When a wheel is gripped, a free-turning roller presses on its tread from above. I need the roller's body.

It runs on a plain hardened shaft, 30 mm in diameter, that is fixed at one end only. Take the fixed end's face as datum. An end washer at 492 mm closes the free end. Two sealed needle bearings, 37 mm outside and 16 mm wide, run straight on the shaft; their places are yours to choose. A nylon knob, 36 mm thick with a 41.9 mm bore, must sit tight at the free end and be held by the washer, since it hooks behind the tyre.

The tyre is up to 400 mm wide, with its middle 240 mm from the datum, and presses with 1,300 N. The shaft bends a little under that. Rubber, dirt and damp are normal. 20 a year.

A shaft held at one end slopes more and more toward its tip, and needle bearings dislike that. So I put both bearings well inside, 94 mm from each end, close to the load. The tyre's middle falls almost halfway between them, and each takes about 650 N.

The body is turned from S355, 44 mm outside and 491 mm long, which leaves 1 mm of end play in all. Between the bearings the bore is 34 mm, 2 mm clear of the shaft all round. There the wall is 5 mm: even as a point load, 1,300 N on a 287 mm span gives 93 N m and 17 MPa.

The bearing seats are 36.98 mm, for a press fit. Outside them the bore opens to 38.4 mm, so a bearing slides freely to its seat and is pressed only over the last 16 mm.

The last 36 mm of the outside is 42 mm across. The knob presses on there against the shoulder. Zinc plating keeps off the damp.

The part in build123d (millimetres):

```python
"""Top sleeve."""

from build123d import *

PRESS = 0.02
TOP_SLEEVE_D = 44
TOP_L = 491
NEEDLE, NEEDLE_IN = (37, 16), 94  # HK3016; they lie well inside the sleeve, near the load, where the bent axle stays in line with it
KNOB_T = 36
KNOB_SEAT = 42


def stepped(outside, inside=(), edge=0.5):
    """Half section of a turned piece, from steps of (diameter, length) that start at z = 0. Outer corners get a lead-in chamfer."""
    def stair(steps):
        z, points = 0, []
        for d, length in steps:
            points += [Vector(d / 2, z), Vector(d / 2, z + length)]
            z += length
        return points

    corners = stair(outside) + stair(inside or [(0, sum(length for _, length in outside))])[::-1]
    points = []
    for a, b, c in zip(corners[-1:] + corners, corners, corners[1:] + corners[:1]):
        if b.X > 0 and (b - a).cross(c - b).Z > 0:
            size = min(edge, 0.4 * (b - a).length, 0.4 * (c - b).length)
            points += [b + (a - b).normalized() * size, b + (c - b).normalized() * size]
        else:
            points.append(b)
    with BuildSketch(Plane.XZ) as section:
        Polygon(*points, align=None)
    return section.sketch


end = [(NEEDLE[0] + 1.4, NEEDLE_IN), (NEEDLE[0] - PRESS, NEEDLE[1])]
with BuildPart() as sleeve:
    revolve(stepped([(TOP_SLEEVE_D, TOP_L - KNOB_T), (KNOB_SEAT, KNOB_T)], end + [(34, TOP_L - 2 * (NEEDLE_IN + NEEDLE[1]))] + end[::-1]), Axis.Z)

result = sleeve.part
```
